A measuring transformer turns 75 A in a single straight conductor into 1 A for a meter. This part carries the flux that links the conductor to a secondary of 74 turns.

- The secondary drives 1 A through 2.8 Ω in all, at 50 Hz.
- Ratio error at rated current: at most 1%.
- The core must saturate below five times rated current, to protect the meter.
- The conductor is free at one end when the transformer is fitted.
- Room, after insulation and wire are allowed for: bore at least 39 mm, outside diameter at most 54 mm, length at most 27.5 mm.
- The steel should stay under 220 g.
- Needed: 50,000 a year.

Only 75 ampere-turns are available, so the core may use very few. Any joint is too costly: 0.1 mm of air at 1 T takes about 56 of them. Since the conductor can be threaded through, I use a closed ring wound from thin grain-oriented strip, with the grain running along the flux. It is annealed after winding to remove the bending strain.

The ring is 40 mm inside, 53 outside and 27 long. The steel section is 6.5 × 27 × 0.95 = 167 mm², so the flux is 2.8 / (4.44 × 50 × 74 × 167 mm²) = 1.02 T. At about 10 A/m over a 146 mm path it uses 1.5 ampere-turns, or 2%. The 74 turns give back 1.35%, which leaves about −0.6%, to be tested.

The steel saturates near 2 T, about twice rated current. It weighs 186 g.

The model, in FreeCAD:

```python
"""Ring core."""

import FreeCAD as App
import Part
from FreeCAD import Vector

CORE_ID = 40
CORE_OD = 53
CORE_W = 27

base = Vector(0, 0, -CORE_W / 2)
core = Part.makeCylinder(CORE_OD / 2, CORE_W, base)
hole = Part.makeCylinder(CORE_ID / 2, CORE_W, base)

result = core.cut(hole)
Part.show(result)
```
